We need the long member on one side of a fan's base frame. It carries half of a 300 kg fan to two floor anchors, 150 a year.

Measure x from the rail's front end and y outwards from the fan's centreline. The frame is 890 mm long. Cross members, 60 mm high and 40 mm deep, butt against the rail's inner side at both ends, at y = 203. A 4 mm plate lies on top, with its edge at y = 243. It is held by M10 bolts at x = 506, 660 and 814, y = 225, and their nuts are fitted from the outer side. The M12 anchors are at x = 130 and 760, y = 265. A pad under each anchor is the only floor contact. Two ribs will be welded in above each anchor. Allow 1,000 N on one anchor. The fan stands outdoors.

The load comes down near y = 203 but the anchors are at 265, so the rail needs height for bending and a foot that reaches out.

I fold a channel from 4 mm S235, 60 mm high and 40 mm deep, with its web inwards and its open side outwards. The cross members then meet a flat web, and a spanner has 52 mm between the flanges to reach the nuts. With 1,500 N in the middle of the 630 mm between anchors, it bends by 236 N m, about 24 MPa.

The feet are 70 mm tabs of the lower flange, reaching y = 285, so they come with the same laser-cut blank and need no weld of their own. Where a tab leaves the flange, 1,000 N × 22 mm on a 70 × 4 mm section gives about 118 MPa, and the flange behind it would bend as well. The ribs carry this load into the web.

Anchor holes are 14 mm and bolt holes 11 mm. The flanges' outer corners are rounded to 15 mm. The rail is welded into the frame and then powder coated.

The part in FreeCAD (millimetres):

```python
"""Far rail. Here x = 0 lies 460 mm behind the front end, and y = 0 lies 203 mm out from the fan's centreline, where the cross members meet the web."""

import FreeCAD as App
import Part
from FreeCAD import Vector

PLATE = 4
CLEAR = {4: 4.5, 6: 6.6, 8: 9, 10: 11, 12: 13.5}
BASE_X0, BASE_X1, BASE_HALF, BASE_CORNER = -460, 430, 243, 15
CHANNEL_H, CHANNEL_W = 60, 40
WEB_Y = BASE_HALF - CHANNEL_W
FOOT_XS, FOOT_W, FOOT_TIP, ANCHOR_Y, ANCHOR_D = (-330, 300), 70, 285, 265, 14
RAIL_BOLT_XS, RAIL_BOLT_Y = (46, 200, 354), 225


def edges_at_y(shape, y, direction):
    """The straight edges that lie at the given y and run along the direction."""
    return [
        e
        for e in shape.Edges
        if all(abs(v.Y - y) < 1e-5 for v in e.Vertexes)
        and abs(e.tangentAt(e.FirstParameter).dot(direction)) > 0.999
    ]


def channel_block(inset, radius):
    """A bar along the rail, inset from the channel's outside, with its two web edges rounded."""
    bar = Part.makeBox(
        BASE_X1 - BASE_X0,
        CHANNEL_W - inset,
        CHANNEL_H - 2 * inset,
        Vector(BASE_X0, inset, inset),
    )
    return bar.makeFillet(radius, edges_at_y(bar, inset, Vector(1, 0, 0)))


rail = channel_block(0, 2 * PLATE).cut(channel_block(PLATE, PLATE))
rail = rail.makeFillet(BASE_CORNER, edges_at_y(rail, CHANNEL_W, Vector(0, 0, 1)))

foot_length = FOOT_TIP - BASE_HALF
feet = [
    Part.makeBox(FOOT_W, foot_length, PLATE, Vector(x - FOOT_W / 2, CHANNEL_W, 0))
    for x in FOOT_XS
]
anchor_holes = [
    Part.makeCylinder(ANCHOR_D / 2, PLATE, Vector(x, ANCHOR_Y - WEB_Y, 0))
    for x in FOOT_XS
]
rail_bolt_holes = [
    Part.makeCylinder(
        CLEAR[10] / 2, PLATE, Vector(x, RAIL_BOLT_Y - WEB_Y, CHANNEL_H - PLATE)
    )
    for x in RAIL_BOLT_XS
]

result = rail.multiFuse(feet).cut(anchor_holes + rail_bolt_holes).removeSplitter()
Part.show(result)
```
